- Holds a 1.05 kg advert display upright on the front column of an indoor robot.
- Datum: the display's centre; the mounting plane is the common front face of two uprights.
- Display: case 210 wide x 361 high, M3 threads in its back at (±75, ±150). A cable socket at (-62, 87) stands 8 mm out of the back.
- Uprights: vertical slots at x = ±95 take M5 nuts at any height.
- The case's back must lie 3 mm ahead of the uprights, so that its gasket meets the cover.
- Room: the uprights' fins start at x = ±111; another bracket begins 201 mm above the centre.
- The display goes on first, and the fitter must then reach the M5 screws from the front.
- Quantity: 1,000 a year.

The 3 mm gap between case and uprights sets the sheet, so the frame is flat 3 mm aluminium, laser cut with no bends. In 5052 it weighs about 0.25 kg; steel would be nearly three times that, high on the robot.

The display hides most of the frame, but its M5 screws must be driven last. Four ears therefore run past the case, which ends 180.5 mm from the centre, and put the screws at 191 mm. A button head of 9.5 mm then clears the case by almost 6 mm. The ears end at 199 mm, 2 mm short of the bracket above.

A window of 170 x 264 mm clears the socket and its cable. It leaves strips 23 mm wide at the sides and 36 mm at top and bottom, and the M3 holes lie in the middle of the latter. At 216 mm wide, the frame has 3 mm to each fin.

The part in build123d (millimetres):

```python
"""Display frame."""

from build123d import *

CLEAR = {3: 3.4, 4: 4.5, 5: 5.5, 6: 6.6, 8: 9}  # ISO 273 medium
DISPLAY_Z = 839
BRACKET_T = 3
SLOT_PITCH = 20
FRONT_Y = 105
FACE_SLOT = FRONT_Y - SLOT_PITCH / 2
FRAME_SCREW_Z, FRAME_W, DISPLAY_HOLES = (648, 1030), 216, (150, 300)


def grid(dx, dy, at=(0, 0)):
    """Four points of a hole pattern."""
    return [(at[0] + i * dx / 2, at[1] + j * dy / 2) for i in (1, -1) for j in (1, -1)]


def holes(*patterns):
    """Round holes from (diameter, points); a whole diameter up to 6 is a tapped hole."""
    with BuildSketch() as cut:
        for d, points in patterns:
            with Locations(points):
                Circle(d / 2)
    return cut.sketch


with BuildPart() as frame:
    with BuildSketch():
        Rectangle(FRAME_W, 336)
        with GridLocations(2 * FACE_SLOT, 0, 2, 1):  # ears above and below the display
            RectangleRounded(FRAME_W - 2 * FACE_SLOT, FRAME_SCREW_Z[1] - FRAME_SCREW_Z[0] + 16, 6)
        RectangleRounded(170, 264, 15, mode=Mode.SUBTRACT)
        add(holes((CLEAR[5], [(s * FACE_SLOT, z - DISPLAY_Z) for z in FRAME_SCREW_Z for s in (1, -1)]), (CLEAR[3], grid(*DISPLAY_HOLES))), mode=Mode.SUBTRACT)
    extrude(amount=BRACKET_T)

result = frame.part
```
